- Adapts a large port in the end of a vacuum load lock to a small viewport.
- Lock side: CF100 port, 152 mm across, with sixteen M8 threads on a 130.3 mm circle. Copper gasket in a 120.6 mm recess, knife edge at 115.3 mm.
- Viewport side: CF40, 70 mm across and 12.7 thick, with six 6.7 mm holes on a 58.7 mm circle for M6 × 25 screws. Gasket recess 48.3 mm, knife edge 41.9 mm. The glass shows a 35 mm view.
- Loads: 1 bar from outside, and the bolts' force on the gaskets.
- High vacuum inside; baked at up to 120 °C.
- 20 systems a year, one in each.

Both gasket faces fit on a single disc, so there is no tube between two flanges and no weld to leak or to pull a knife edge out of round. The disc is turned from 304, which is hard enough to bite into copper again and again. Recesses, knife edges and bore are all cut on the lathe, which keeps them round and concentric.

It is 152 mm across and 20 mm thick. Sixteen 8.4 mm holes let the M8 bolts through to the lock's port.

The six M6 threads for the viewport lie over the evacuated side of the large gasket, so a through hole would leak. They stop 15 mm deep. The screws reach about 11.6 mm in, and nearly 4 mm of metal stays between the holes and the recess behind.

The bore is 38 mm, just wider than the 35 mm view, so it does not narrow the view straight in.

The part in OpenSCAD (millimetres):

```openscad
// Reducing flange.

$fn = 96;

// outside, thick, holes, hole, circle, recess, knife
CF_100 = [152, 20, 16, 8.4, 130.3, 120.6, 115.3];
CF_40 = [70, 12.7, 6, 6.7, 58.7, 48.3, 41.9];
KNIFE_DEPTH = 0.65;
KNIFE_ANGLE = 20;
KNIFE_ROOT = 0.75;
hole_fn = 48;
eps = 0.01;

thick = CF_100[1];
bore = 38;

module drill(d, z0, z1, size) {
    translate([0, 0, z0])
        linear_extrude(height = z1 - z0)
            cf_holes(size)
                circle(d = d, $fn = hole_fn);
}

module cf_holes(size) {
    count = size[2];
    for (k = [0 : count - 1])
        rotate((180 + 360 * k) / count)
            translate([size[4] / 2, 0])
                children();
}

// Half section of the gasket's recess with its knife edge, in the face at z.
module knife_recess(size, z = 0, way = 1) {
    wall = size[5] / 2;
    knife = size[6] / 2;
    fall = KNIFE_DEPTH + (wall - knife) * tan(KNIFE_ANGLE);

    // centre of the rounded root between the wall and the slope
    root_r = wall - KNIFE_ROOT;
    root_h = fall - KNIFE_ROOT / tan((90 - KNIFE_ANGLE) / 2);
    steps = 6;
    root = [for (i = [0 : steps])
        let (a = (90 + KNIFE_ANGLE) * i / steps)
        [root_r + KNIFE_ROOT * cos(a), root_h + KNIFE_ROOT * sin(a)]];

    section = concat(
        [[0, -eps], [wall, -eps]],
        root,
        [[knife, KNIFE_DEPTH], [knife - 0.2, 1.2], [0, 1.2]]
    );
    polygon([for (p = section) [p[0], z + way * p[1]]]);
}

// The bored disc with a knife edge in each face.
module flange_body() {
    rotate_extrude()
        difference() {
            translate([bore / 2, 0])
                square([(CF_100[0] - bore) / 2, thick]);
            knife_recess(CF_100);
            knife_recess(CF_40, thick, -1);
        }
}

difference() {
    flange_body();
    drill(CF_100[3], -eps, thick + eps, CF_100);
    drill(6, thick - 15, thick + eps, CF_40);
}
```
